Two of these hold the operator's handle out from a guard frame on a lifting arm's tool, so 80 are needed a year. Datum: the frame's front face at the middle of its top rail, a 25 mm square tube.

- The part starts square on that face and is welded there.
- The handle's 25 mm tube stands upright, its axis 315 mm in front. It is joined by small plates at 210 mm and about 505 mm below the datum.
- A motor swings between the two parts, up to 241 mm from the tool's middle. The parts' own middle planes lie at 260.5 mm.
- Someone may pull at one end of the handle, so each must take 500 N alone, down or forward, as low as 600 mm below the datum.

The part has to leave the frame level and then drop beside the handle. One tube with one bend does both, without a mitred joint where bending is high.

A forward pull of 500 N at 600 mm gives 300 N m at the frame. A 25 × 2 mm square tube with rounded corners has a section modulus of about 1,190 mm³, so the stress is about 253 MPa. S235 would yield; S355 holds. It also matches the rail's width, and its inner face, 248 mm out, passes the motor by 7 mm.

The tube runs 40 mm straight, bends 72° on a 75 mm centreline radius, then runs 500 mm. Its end lies 266 mm in front of the frame and 527 mm below the start. That is past the lower joint, and close enough to the handle for short plates.

The part in CadQuery (millimetres):

```python
"""Brace. Its start, on the frame's face at the datum's height, is the origin; x points to the front and y up."""

import math

import cadquery as cq

RAIL = 25
RAIL_WALL = 2
RAIL_R = 4
BRACE_LEAD, BRACE_R, BRACE_SLOPE, BRACE_RUN = 40, 75, 72, 500


def box_section(w, h, wall, r):
    bore = cq.Sketch().rect(w - 2 * wall, h - 2 * wall).vertices().fillet(r - wall).reset()
    return cq.Sketch().rect(w, h).vertices().fillet(r).reset().face(bore, mode="s")


slope = math.radians(BRACE_SLOPE)
path = (
    cq.Workplane("XY")
    .lineTo(BRACE_LEAD, 0)
    .tangentArcPoint((BRACE_R * math.sin(slope), BRACE_R * (math.cos(slope) - 1)))
    .polarLine(BRACE_RUN, -BRACE_SLOPE)
    .wire()
)

result = (
    cq.Workplane("YZ")
    .placeSketch(box_section(RAIL, RAIL, RAIL_WALL, RAIL_R))
    .sweep(path)
)
```
